We need the bottom closure of an indoor switch box that hangs on a busway. It also carries the conduit for the load wires and stiffens the box's open end.

Datums are the box's centreline, the door's front face and the lower edge of the walls. The side walls' inner faces lie 108 mm either side of the centreline. The back's inner face is 116.8 mm behind the door's front, the door's inner face 1.2 mm behind it. The corners between back and walls have a 1.2 mm inner radius.

Conduit of trade size 1-1/4 needs a 44 mm hole, 12 mm left of centre and 59 mm behind the door's front. Boxes wired from the side must stay closed there. The wire lugs end 91.3 mm above the walls' lower edge, and the code wants 89 mm clear beneath them. Dry indoor air; 6,000 a year.

The bending room rules here: 91.3 less 89 leaves 2.3 mm for the floor. I use 1.2 mm DC01 sheet, set flush with the walls' lower edge, so 90.1 mm stays clear.

Three flanges, about 14 mm high, turn up into the box and give room for spot welds. The side flanges' outer faces stand 216 mm apart, to lie on the walls. The rear one is 120 mm wide and lies on the back. Beside it the flat sheet runs on to the back and closes the gap, with 2 mm reliefs at the ends of the bend.

The conduit hole is a knockout. Its 44 mm disc is pushed 0.8 mm inward, which leaves a 0.4 mm web to break; unbroken, it keeps the box shut and still leaves 89.3 mm under the lugs.

A turret punch and a brake make the part without a press tool of its own. Paint follows welding, so the lapped joints are coated in place.

The model, in build123d:

```python
"""Lower end. z = 0 is the middle of its sheet, 0.6 above the walls' lower edge; y = 0 is the door's front face."""

from build123d import *

WIDTH = 225
DEPTH = 118
T, R = 1.2, 1.2  # enclosure sheet and its inner bend radius
LAP = 3.3
WALL, BACK = WIDTH / 2 - LAP - T, DEPTH - T  # inner faces of side and back
END_FLANGE, END_TAB = 14, 120
END_KNOCKOUT = 44
KNOCKOUT_STEP = 0.8
POLE_SHIFT = -12
LOW = (Align.CENTER, Align.CENTER, Align.MIN)


def bent(points, t, r):
    """Section of a strip whose middle runs through the points, bent to the inner radius r."""
    with BuildSketch() as section:
        with BuildLine():
            FilletPolyline(*points, radius=r + t / 2)
        trace(line_width=t)
    return section.sketch


def flange(a, b, t, r, leg):
    """A flange on the edge a-b of a sheet that lies to its left, about z = 0."""
    a, b = Vector(a), Vector(b)
    plane = Plane(b, x_dir=(b - a).cross(Vector(0, 0, 1)), z_dir=a - b)
    return extrude(plane * bent([(-1, 0), (r + t / 2, 0), (r + t / 2, leg)], t, r), (b - a).length, dir=plane.z_dir)


def patch(x0, x1, y0, y1):
    with BuildSketch() as sketch, Locations(((x0 + x1) / 2, (y0 + y1) / 2)):
        Rectangle(abs(x1 - x0), abs(y1 - y0))
    return sketch.sketch


def make_upper_end():
    side, rear = WALL - R - T, BACK - R - T
    with BuildPart() as end:
        with BuildSketch():
            add(patch(-side, side, T, BACK))
            add(patch(-END_TAB / 2, END_TAB / 2, rear, BACK), mode=Mode.SUBTRACT)
            with Locations((-END_TAB / 2 - 1, BACK), (END_TAB / 2 + 1, BACK)):  # bend reliefs
                Rectangle(2, 8, mode=Mode.SUBTRACT)
        extrude(amount=T / 2, both=True)
        for a, b in [((side, T), (side, rear)), ((-side, rear), (-side, T)), ((END_TAB / 2, rear), (-END_TAB / 2, rear))]:
            add(flange(a, b, T, R, END_FLANGE))
    return end.part


with BuildPart() as end:
    add(make_upper_end())
    for z, mode in [(T / 2, Mode.ADD), (-T / 2, Mode.SUBTRACT)]:
        with Locations((POLE_SHIFT, DEPTH / 2, z)):
            Cylinder(END_KNOCKOUT / 2, KNOCKOUT_STEP, align=LOW, mode=mode)

result = end.part
```
